A camera cradle tilts between two arms. A motor carries one side; this part is the axle on the other, and it also has to keep the two arms from spreading.

Distances count from the axle's mounting face toward the cradle.

- Behind the face lie a 10 mm spacer and then the arm's block, both bored 17 mm. Six M5 x 25 screws on a 30 mm circle come through them and reach 5 mm past the face.
- The cradle's cheek begins at 6 mm, with a 30 mm opening.
- In it sits a ball bearing of 17 x 35 x 10 mm, from 10 to 20 mm, held in the cheek against movement toward the arm.
- Load: about 60 N across the axis and 50 N along it.
- Rain, -10 to +40 °C. Ten a year.

Sixty newtons hardly load a 17 mm axle, so the bearing and the threads set the sizes. The flange has only 5 mm of room for thread, since the cheek starts 1 mm beyond it. Steel makes the most of that depth and gives the bearing a hard journal. I turn the part from toughened 42CrMo4 and nickel-plate it against rain, with seats and threads masked.

The flange is 42 mm across, with six M5 threads. Behind it a 12 mm spigot centres the spacer and just enters the arm's block. In front, a 21 mm shoulder ends at 10 mm and meets the bearing's inner ring only, well inside the 30 mm opening.

A groove at 20 mm, 1.1 mm wide and 16.2 mm across, takes a standard circlip. Shoulder and circlip hold the bearing both ways, and so the cradle ties the arms together. An 8 mm bore runs through.

The model, in CadQuery:

```python
"""Tilt trunnion. Its circlip ties the yoke's two arms together through the cradle."""

import cadquery as cq

LEAD_IN = 0.5
TILT_BEARING = (17, 10)
FLANGE_D, FLANGE_THICK, FLANGE_CIRCLE, FLANGE_PILOT, SPIGOT_LENGTH, TRUNNION_BORE = 42, 5, 30, 17, 12, 8
BEARING_AT = FLANGE_THICK + 1
CIRCLIP_GROOVE = (16.2, 1.1)
CHEEK_THICK = 14


def turned(outside, inside):
    """Revolves an outer and an inner profile, both as (diameter, z) with z rising."""
    points = [(d / 2, z) for d, z in outside + inside[::-1]]
    return cq.Workplane("XZ").polyline(points).close().revolve(360, (0, 0, 0), (0, 1, 0))


def stepped(*steps):
    """An outer profile from (diameter, z from, z to), each outside corner chamfered."""
    points = []
    for k, (d, z0, z1) in enumerate(steps):
        below, above = steps[k - 1][0] if k else 0, steps[k + 1][0] if k + 1 < len(steps) else 0
        points += [(d - 2 * LEAD_IN, z0), (d, z0 + LEAD_IN)] if below < d else [(d, z0)]
        points += [(d, z1 - LEAD_IN), (d - 2 * LEAD_IN, z1)] if above < d else [(d, z1)]
    return points


def bore(d, z0, z1):
    return [(d + 2 * LEAD_IN, z0), (d, z0 + LEAD_IN), (d, z1 - LEAD_IN), (d + 2 * LEAD_IN, z1)]


SPIGOT_AND_FLANGE = (FLANGE_PILOT - 0.02, -SPIGOT_LENGTH, 0), (FLANGE_D, 0, FLANGE_THICK)
CIRCLIP_AT = BEARING_AT + CHEEK_THICK


def trunnion_profile(journal, start, end):
    return stepped(*SPIGOT_AND_FLANGE, (journal + 4, FLANGE_THICK, start), (journal, start, end)), bore(TRUNNION_BORE, -SPIGOT_LENGTH, end)


TILT_TRUNNION = trunnion_profile(TILT_BEARING[0], CIRCLIP_AT - TILT_BEARING[1], CIRCLIP_AT + 4)
TILT_GROOVE = (CIRCLIP_GROOVE[0], CIRCLIP_AT, CIRCLIP_AT + CIRCLIP_GROOVE[1])

d, z0, z1 = TILT_GROOVE
flange_screws = cq.Workplane("XY").polarArray(FLANGE_CIRCLE / 2, 0, 360, 6).circle(5 / 2).extrude(FLANGE_THICK)
groove = cq.Workplane("XY", origin=(0, 0, z0)).circle(d).circle(d / 2).extrude(z1 - z0)

result = turned(*TILT_TRUNNION).cut(flange_screws).cut(groove)
```
